- Clear window of a hinged guard door; people watch a robot through it.
- The door frame's opening is 574 wide and 1245 high. Datum: its middle.
- A slot 8 wide and 12.5 deep runs round the opening. At each corner, steel joining plates block the slots.
- The window stands on two rubber blocks, 1 mm thick, on the lower slot's floor.
- A rubber strip is pressed in from each face. It wants a gap of 1.5 mm beside the window, and covers 10 mm of the opening's edge.
- It must stop a 4 kg part thrown at 3 m/s, which is 18 J.
- 5 to 40 °C, oil mist, wiping.
- Needed: 80 a year.

Polycarbonate is chosen for the impact: it yields where acrylic or glass would splinter. The 18 J blow is still to be tested. The slot and its two strips leave 8 - 2 x 1.5 = 5 mm, a stock sheet thickness.

The sheet is 595 x 1265. That leaves 4 mm to grow in each direction. From 20 to 40 °C the height grows by about 1265 x 0.00007 x 20 = 1.8 mm. Standing on its blocks, the pane reaches 11.5 mm into the lower slot and 8.5 mm into the upper one.

Each corner is cut off by 28 mm along both edges. The pane then ends just inside the opening's corner and clears the joining plates, and the strips hide the small gap. A router cuts the outline in one pass, without a tool of its own.

CAD program (build123d, mm):

```python
"""Leaf pane. Its corners are cut off to clear the fastener plates.
Drawn about its own middle, with y up; on its blocks, that lies 1.5 below the middle of the opening."""

import math
from types import SimpleNamespace
from build123d import *

CELL_X, CELL_Y = 1400, 1220
GRID = 40  # profile module
DECK_Z = 780
TOP_Z = 2195
INNER_X, INNER_Y = CELL_X / 2 - GRID, CELL_Y / 2 - GRID
POST_Y = INNER_Y - GRID
SERIES = {40: SimpleNamespace(lip=4.5, wide=20, side=8, floor=11, deep=12.5, corner=4, void=(12.8, 17.6), plate=(36, 18, 2.5)),
          30: SimpleNamespace(lip=2.2, wide=16.5, side=5, floor=8.5, deep=9, corner=2, void=(10, 13.3), plate=(29, 15, 2))}
DOOR_H, DOOR_GAP = 1325, 4
LEAF_W, SINGLE_W = INNER_X - 1.5 * DOOR_GAP, 2 * (POST_Y - DOOR_GAP)
PANE_T = 5
PANE_CORNER = 28
PANE_PLAY, BLOCK_T = 4, 1
OPENINGS = {"Leaf": (LEAF_W - 2 * GRID, DOOR_H - 2 * GRID), "Door": (SINGLE_W - 2 * GRID, DOOR_H - 2 * GRID), "Side": (2 * POST_Y, TOP_Z - DECK_Z - 2 * GRID)}


def outline(points):
    """A face from its corners; a third number rounds that corner, or chamfers it if negative."""
    spots, edges, ends = [Vector(*p[:2]) for p in points], [], []
    for k, p in enumerate(spots):
        size = points[k][2] if len(points[k]) > 2 else 0
        back, on = (spots[k - 1] - p).normalized(), (spots[(k + 1) % len(spots)] - p).normalized()
        half = math.radians(back.get_angle(on)) / 2
        leg = size / math.tan(half) if size > 0 else -size
        ends.append((p + back * leg, p + on * leg, p + (back + on).normalized() * (size / math.sin(half) - size) if size > 0 else None))
    for k, (first, last, middle) in enumerate(ends):
        if (first - ends[k - 1][1]).length > 1e-6:
            edges.append(Edge.make_line(ends[k - 1][1], first))
        if (last - first).length > 1e-6:
            edges.append(Edge.make_line(first, last) if middle is None else Edge.make_three_point_arc(first, middle, last))
    face = Face(Wire(edges))
    return face if face.normal_at().Z > 0 else -face


kind = "Leaf"

x, y = ((size - PANE_PLAY - block) / 2 + SERIES[GRID].deep for size, block in zip(OPENINGS[kind], (0, BLOCK_T)))
with BuildPart() as pane:
    extrude(outline([(*p, -PANE_CORNER) for p in ((-x, -y), (x, -y), (x, y), (-x, y))]), PANE_T / 2, both=True)

result = pane.part
```
